A hollow-shaft encoder is locked on a servo motor's shaft, and this part only has to keep its case from turning. Take the brake's end plate as zero: it has three M3 threads on a 79 mm circle. The encoder's case, 48 mm across, starts 4 mm above it, with three M2.5 threads on a 40.6 mm circle at the same angles; those screws' heads, 2.1 mm high, lie between bracket and plate. The encoder's 12 mm shaft turns in the middle. Heat shifts the shaft by up to about 0.2 mm along its axis, and run-out and bearing play move it sideways by some hundredths. The encoder's bearings bear 40 N radially and 20 N axially. The case must allow a final trim of 3 degrees each way. The air is at 100 °C; 3,000 are needed yearly.

The bracket should be stiff in turning and soft in every other direction. A ring with three narrow arms does this: the arms bend easily as the shaft shifts, but together they resist rotation.

It is laser-cut from 301 spring strip, 0.3 mm thick, and the arms are cranked down 3.7 mm. That leaves 1.6 mm between the encoder's screw heads and the plate. The arms are only 3.5 mm wide between the ring and the 12 mm feet, because the crank alone would be too stiff sideways. I estimate 39 N radially and 12 N axially at the encoder's bearings. The radial figure is close to the limit and has to be tested.

Slots of 8.6 × 3.6 mm in the feet let the case turn 3.6 degrees each way. The ring's 34 mm bore stays well clear of the turning shaft.

CAD program (FreeCAD, mm):

```python
"""Encoder bracket. A ring of spring strip with three narrow cranked arms: it keeps the encoder from turning, and gives way to the shaft's growth, play and run-out."""

import math
import FreeCAD as App
import Part
from FreeCAD import Vector

CLEAR = {2.5: 2.9, 3: 3.4, 4: 4.5, 5: 5.5, 6: 6.6}
BRAKE_CIRCLE = 79
BRACKET_T, BRACKET_R, BRACKET_RISE, BRACKET_ARM, BRACKET_D, BRACKET_BORE, BRACKET_KNEE, BRACKET_FIRST, BRACKET_TOE = 0.3, 1.2, 3.7, 3.5, 47, 34, 32.5, 60, 4
BRACKET_FOOT, BRACKET_CORNER_R = 12, 1.2
BRACKET_SLOT = (8.6, 3.6)  # in each foot, for the last 3.6 degrees each way
ENCODER_CIRCLE = 40.6


def polar(r, degrees):
    return r * math.cos(math.radians(degrees)), r * math.sin(math.radians(degrees))


def circle_of(d, count, first=0):
    return [polar(d / 2, first + 360 * k / count) for k in range(count)]


def around(shape):
    """Three copies of a shape drawn along +x, one for each arm."""
    return [shape.rotated(Vector(0, 0, 0), Vector(0, 0, 1), BRACKET_FIRST + 120 * k) for k in range(3)]


def outline(corners):
    """A flat face in the XZ plane through corners (x, z) or (x, z, radius)."""
    points = [Vector(c[0], 0, c[1]) for c in corners]
    bends = []
    for i, corner in enumerate(corners):
        p = points[i]
        if len(corner) < 3:
            bends.append((p, p, p))
            continue
        radius = corner[2]
        back = (points[i - 1] - p).normalize()
        ahead = (points[(i + 1) % len(points)] - p).normalize()
        half = back.getAngle(ahead) / 2
        trim = radius / math.tan(half)
        middle = p + (back + ahead).normalize() * (radius / math.sin(half) - radius)
        bends.append((p + back * trim, middle, p + ahead * trim))
    edges = []
    for i, (start, middle, end) in enumerate(bends):
        edges.append(Part.LineSegment(bends[i - 1][2], start).toShape())
        if len(corners[i]) > 2:
            edges.append(Part.Arc(start, middle, end).toShape())
    return Part.Face(Part.Wire(edges))


ENCODER_SCREWS = circle_of(ENCODER_CIRCLE, 3, BRACKET_FIRST)


def bracket_plan(height):
    """The bracket's outline, seen along the shaft, as a block of the given height."""
    foot = BRAKE_CIRCLE / 2
    # the disc's seam lies inside the first arm
    disc = Part.makeCylinder(BRACKET_D / 2, height).rotated(Vector(0, 0, 0), Vector(0, 0, 1), BRACKET_FIRST)
    strip = Part.makeBox(foot, BRACKET_ARM, height, Vector(0, -BRACKET_ARM / 2, 0))
    pad = Part.makeBox(2 * BRACKET_TOE, BRACKET_FOOT, height, Vector(foot - BRACKET_TOE, -BRACKET_FOOT / 2, 0))
    plan = disc.multiFuse(around(strip) + around(pad)).removeSplitter()
    upright = [e for e in plan.Edges if e.BoundBox.ZLength > height / 2]
    return plan.makeFillet(BRACKET_CORNER_R, upright)


t, r, knee, toe = BRACKET_T, BRACKET_R, BRACKET_KNEE, BRAKE_CIRCLE / 2 + BRACKET_TOE
crank = outline([(ENCODER_CIRCLE / 2, BRACKET_RISE), (knee, BRACKET_RISE, r), (knee, 0, r + t), (toe, 0), (toe, t), (knee + t, t, r), (knee + t, BRACKET_RISE + t, r + t), (ENCODER_CIRCLE / 2, BRACKET_RISE + t)])
arm = crank.translated(Vector(0, -BRACKET_FOOT / 2, 0)).extrude(Vector(0, BRACKET_FOOT, 0))

# the ring starts 1 mm oversize; the plan trims it to BRACKET_D
ring = Part.makeCylinder(BRACKET_D / 2 + 1, t, Vector(0, 0, BRACKET_RISE))
ring = ring.cut(Part.makeCylinder(BRACKET_BORE / 2, BRACKET_RISE + 2 * t))
bracket = ring.multiFuse(around(arm)).removeSplitter()
bracket = bracket.common(bracket_plan(BRACKET_RISE + t))

c, w, s = BRAKE_CIRCLE / 2, BRACKET_SLOT[1] / 2, (BRACKET_SLOT[0] - BRACKET_SLOT[1]) / 2
slot = Part.Face(Part.Wire([
    Part.LineSegment(Vector(c + w, -s, 0), Vector(c + w, s, 0)).toShape(),
    Part.Arc(Vector(c + w, s, 0), Vector(c, s + w, 0), Vector(c - w, s, 0)).toShape(),
    Part.LineSegment(Vector(c - w, s, 0), Vector(c - w, -s, 0)).toShape(),
    Part.Arc(Vector(c - w, -s, 0), Vector(c, -s - w, 0), Vector(c + w, -s, 0)).toShape(),
])).extrude(Vector(0, 0, t))
holes = [Part.makeCylinder(CLEAR[2.5] / 2, BRACKET_RISE + t, Vector(x, y, 0)) for x, y in ENCODER_SCREWS]
for tool in around(slot) + holes:
    bracket = bracket.cut(tool)

result = bracket.removeSplitter()
Part.show(result)
```
